A glider's cedar elevator is driven by a lever screwed on from below. I need the piece on top that receives the two screws and keeps them from pulling through the wood.

At the screws the elevator is 3.9 mm thick. Top and underside each slope by 4.1° toward the thin trailing edge. The screws are 2.2 mm tapping screws, 13 mm apart along the span. They stand square to the underside, so they lean by 8.2° to the top face, and their tips end 3.5 mm above it.

The linkage pushes or pulls with up to 28 N, 31 mm ahead of the screws. The lever's foot reaches 10 mm behind them. The piece lies in the open airstream, so keep it low. Yearly need: 60.

When the link pulls down, the lever's foot tips about its rear edge. The two screws then carry 28 x 41 / 10 = 115 N together. Threads in 3.9 mm of cedar are a poor hold for that, so the pull is spread by a plate of 20 x 9 x 1.5 mm. Over some 170 mm2 it presses on the wood with about 0.7 MPa.

The screws reach 3.5 mm past the wood, more than 1.5 mm of plate can cover. Two bosses, 5.4 mm across, rise to about 4 mm above the wood. They take each screw in a 1.7 mm pilot hole and stand about 0.5 mm past its tip. Some 2 mm of the screw's end is its point, so only about 1.5 mm of thread bites in full. At 115 / 2 = 58 N a screw, that shears the nylon with 58 / (3.14 x 2.2 x 1.5) = 5.6 MPa, and it bears some 25 MPa.

Bosses and holes follow the screws' 8.2° lean, while the plate lies flat on the sloping top. Powder printing in PA12 makes that skewed shape in one piece without a tool, and the nylon takes tapping screws well. The plate's corners are rounded to 3 mm.

The part in FreeCAD (millimetres):

```python
"""Lever plate. It lies as on the glider: X along the span, Y aft from the wing's leading edge, Z up from the tailplane's underside."""

import math
import FreeCAD as App
import Part
from FreeCAD import Vector

HINGE_GAP = 0.6
TAIL_T = 6
TAIL_END = 840
ELEVATOR_Y = 806
EDGE_T = 1.2  # the elevator's thickness at its trailing edge
TAPPING_PILOT = 1.7
TAPPING_BOSS = 5.4
LEVER_FOOT_Y, LEVER_SCREW_X, LEVER_PLATE, LEVER_BOSS_Z = 821, 6.5, (20, 9, 1.5), 8


def tan(degrees):
    return math.tan(math.radians(degrees))


ELEVATOR_NOSE = ELEVATOR_Y + HINGE_GAP
ELEVATOR_TAPER = math.degrees(math.atan((TAIL_T - EDGE_T) / 2 / (TAIL_END - ELEVATOR_NOSE)))
LEVER_SEAT = App.Placement(
    Vector(0, LEVER_FOOT_Y, (LEVER_FOOT_Y - ELEVATOR_NOSE) * tan(ELEVATOR_TAPER)),
    App.Rotation(Vector(1, 0, 0), ELEVATOR_TAPER),
)
PLATE_ON_ELEVATOR = App.Placement(
    Vector(0, LEVER_FOOT_Y, TAIL_T - LEVER_SEAT.Base.z),
    App.Rotation(Vector(1, 0, 0), -ELEVATOR_TAPER),
)
LEVER_SCREWS = [LEVER_SEAT * App.Placement(Vector(x, 0, 0), App.Rotation()) for x in (LEVER_SCREW_X, -LEVER_SCREW_X)]

length, width, thickness = LEVER_PLATE
plate = Part.makeBox(length, width, thickness, Vector(-length / 2, -width / 2, 0))
plate = plate.makeFillet(3, [e for e in plate.Edges if abs(e.Length - thickness) < 1e-6])
plate = plate.transformed(PLATE_ON_ELEVATOR.toMatrix())

# the bosses start inside the plate, halfway through its thickness
middle = LEVER_SEAT.inverse().multVec(PLATE_ON_ELEVATOR.multVec(Vector(0, 0, thickness / 2))).z
boss = Part.makeCylinder(TAPPING_BOSS / 2, LEVER_BOSS_Z - middle, Vector(0, 0, middle))
pilot = Part.makeCylinder(TAPPING_PILOT / 2, 2 * LEVER_BOSS_Z)
for screw in LEVER_SCREWS:
    plate = plate.fuse(boss.transformed(screw.toMatrix()))
    plate = plate.cut(pilot.transformed(screw.toMatrix()))

result = plate.removeSplitter()
Part.show(result)
```
